Needed: the lid that keeps a spherical bearing in its housing, in the carrier of a moving therapy deck. Heights are from the housing's top face.

- Housing: 90 mm in diameter, with five 6.6 mm holes on a 70 mm circle. M6 screws go through lid and housing together.
- The bearing's outer ring, 47 mm across, lies flush with the datum.
- A collar stands on the ball inside. It is 35 mm across from 2 to 6 mm up, and 42 mm across above that. It tilts by 3 degrees in any direction about a point 9 mm below the datum, and must touch nothing.
- Springs hold the bearing down in use. The lid only keeps its ring from creeping up.
- 150 a year, indoors.

With the springs holding the bearing down, this is a light lid, and the tilting collar sets its shape.

A 42 mm opening covers the 47 mm bearing ring by 2.5 mm all round. Tilted by 3 degrees, the collar's 35 mm part reaches about 18 mm from the axis at the lid's upper face, so nearly 3 mm stays free. The wider part of the collar dips by 21 x sin 3 = 1.1 mm, to 4.9 mm above the housing. A 3 mm lid leaves 1.9 mm below it; a 5 mm one would touch.

The outside follows the housing at 90 mm, and the five 6.6 mm holes repeat its pattern. It is flat, so I laser-cut it from 3 mm S235 and zinc plate it.

The model, in OpenSCAD:

```openscad
// Socket cap.

$fn = 96;

CLEAR_6 = 6.6;

SHOES = 5;
SOCKET_D = 90;
SOCKET_LIP = 42;
SOCKET_PCD = 70;
SOCKET_CAP_T = 3;

eps = 0.01;

module annulus(outer, inner) {
    difference() {
        circle(d = outer);
        circle(d = inner);
    }
}

module socket_screws() {
    for (k = [0 : SHOES - 1])
        rotate([0, 0, 90 + 180 / SHOES + 360 * k / SHOES])
            translate([SOCKET_PCD / 2, 0, -eps])
                cylinder(d = CLEAR_6, h = SOCKET_CAP_T + 2 * eps);
}

difference() {
    linear_extrude(SOCKET_CAP_T)
        annulus(SOCKET_D, SOCKET_LIP);
    socket_screws();
}
```
